A slung chair seat hangs from this rail by a sewn sleeve, which is about 17 mm across when taut. Take the rail's front face as datum. There it screws onto a 16 mm stud with an M12 × 1 thread 9 mm long; the front leg's centre is 39 mm ahead. Its rear face is 366.5 mm behind the datum and holds a nut, turned to suit the rail, with an 8.2 mm hole for a dowel screw. The rear leg's centre is 20.5 mm further back. The sitter loads the rail with 1,190 N, spread over 350 mm. The rail must slide through the sleeve and come off with hand tools. 3,000 a year are needed, for indoor use.

As a simple beam between leg centres 426 mm apart, the rail sees 595 N × (213 − 87.5) mm = 75 Nm. I use E355 steel tube, 16 × 3 mm, with a section modulus of 341 mm³, which gives 219 MPa against 355.

The outside matches the stud, so the joint is flush and the sleeve slides over it. The 3 mm wall is also needed for the thread. Its 10 mm bore leaves metal to cut M12 × 1 directly in the tube, with 2 mm of wall outside the thread. A 2 mm wall would have a 12 mm bore and nothing to tap.

The tube is sawn and tapped 11 mm deep at the front, so the 9 mm thread can seat fully on its shoulder. The tapping drill runs to 14 mm. The rear end stays plain for the nut.

The model, in CadQuery:

```python
"""Long rail. Along x: plain at the rear for the nut, tapped at the front for the stud.

The origin is midway between the leg centres; the front face, the brief's datum, is at x = 174.
"""

import cadquery as cq

TUBE_D = 18
TUBE_R = TUBE_D / 2
RAIL_D = 16
RAIL_WALL = 3  # the seat pulls on each rail with 1.2 kN
OUTER_X = 213
STUD_L = 30  # from the leg to the joint, which lies under the leather
STUD_THREAD_D = 12
STUD_PITCH = 1
TAP_DEPTH, TAP_DRILL_DEPTH = 11, 14
COLLAR_L = 7.5
COLLAR_NECK_L = 3
NUT_FLANGE_T = 1


def rail_ends(leg_x):
    return -leg_x + TUBE_R + COLLAR_L + COLLAR_NECK_L + NUT_FLANGE_T, leg_x - TUBE_R - STUD_L


leg_x = OUTER_X

start, end = rail_ends(leg_x)
rail = (
    cq.Workplane("YZ")
    .workplane(offset=start)
    .circle(RAIL_D / 2)
    .circle(RAIL_D / 2 - RAIL_WALL)
    .extrude(end - start)
    .faces(">X")
    .workplane()
    .cboreHole(STUD_THREAD_D - STUD_PITCH, STUD_THREAD_D, TAP_DEPTH, TAP_DRILL_DEPTH)
)

result = rail
```
